Two steel arms, 20 mm thick, carry a chain sprocket between them and swing together. One arm is loaded more than the other, so they tend to twist apart. We want a distance piece that holds them 32 mm apart and square to each other.

Each arm has a countersunk hole for an M10 x 30 screw, on a common axis. The sprocket's axis is parallel to it, 65 mm away, and the sprocket is 80 mm across, so keep clear of its teeth. Mud and rain get in. 100 a year.

Square, flat ends do the work here: clamped between the arms, they resist the twist. So the piece is a plain round bar, 32 mm long, with both ends faced.

At 24 mm diameter it passes the sprocket's teeth by 65 - 40 - 12 = 13 mm. Round the arms' 11 mm holes each end still has about 320 mm² of contact, so a 20 kN screw preload presses it with 62 MPa, which C45 takes easily.

One M10 thread goes right through, which is simpler than two blind ones. The countersunk screws pass 20 mm of arm and so reach 10 mm into the bar from each side: one diameter of thread, with 12 mm between their tips.

It is turned from bar, tapped and zinc plated.

The model, in CadQuery:

```python
"""Yoke tie."""

import cadquery as cq

EDGE = 0.5  # lead-in on turned edges
ARM_GAP = 32

result = (
    cq.Workplane("XY")
    .circle(24 / 2)
    .extrude(ARM_GAP)
    .faces("<Z or >Z")
    .edges()
    .chamfer(EDGE)
    .faces(">Z")
    .workplane()
    .hole(10)
)
```
